Two plastic gears in a steering servo turn on one fixed pin, and this is the pin. Measure from the floor of its lower seat, z = 0.

The lower seat is a blind hole 1.19 mm across, full size up to z 3.2. The upper seat is 1.21 mm across, full size from z 13.15 to its floor at z 14.6; the lid is lowered over the pin by hand. Between them run the gears, with 1.24 mm bores, at up to 4,400 rpm, greased. The seats are moulded in glass-filled plastic.

The worst load is a stall on a fresh battery: 55 N sideways at z 10.65. Damp air gets in. Quantity: 200,000 a year.

Bending decides the steel. With supports 9.9 mm apart and the load 2.5 mm from the upper one, the moment is 55 × 7.4 × 2.5 / 9.9 = 103 N mm. A 1.2 mm pin has a section modulus of 0.17 mm³, so the stress is about 600 MPa. Soft wire would bend; through-hardened 100Cr6 carries it with a wide margin and gives the gears a hard, smooth journal.

The 1.2 mm diameter presses by 0.01 mm in the lower seat, slips by 0.01 mm in the upper one and leaves the gears 0.04 mm. Those fits call for centreless grinding after hardening.

At 14.5 mm long, the pin stays 0.1 mm short of the upper floor, so the lid can close fully. Both ends have a 0.15 mm chamfer to find the seats. Blanks are cut off and pointed on the header, which suits this volume. Grease guards the steel against damp.

The model, in CadQuery:

```python
"""Gear pin."""

import cadquery as cq

PIN_D, PIN_L, PIN_CHAMFER = 1.2, 14.5, 0.15

result = (
    cq.Workplane("XY")
    .circle(PIN_D / 2)
    .extrude(PIN_L)
    .edges("%CIRCLE")
    .chamfer(PIN_CHAMFER)
)
```
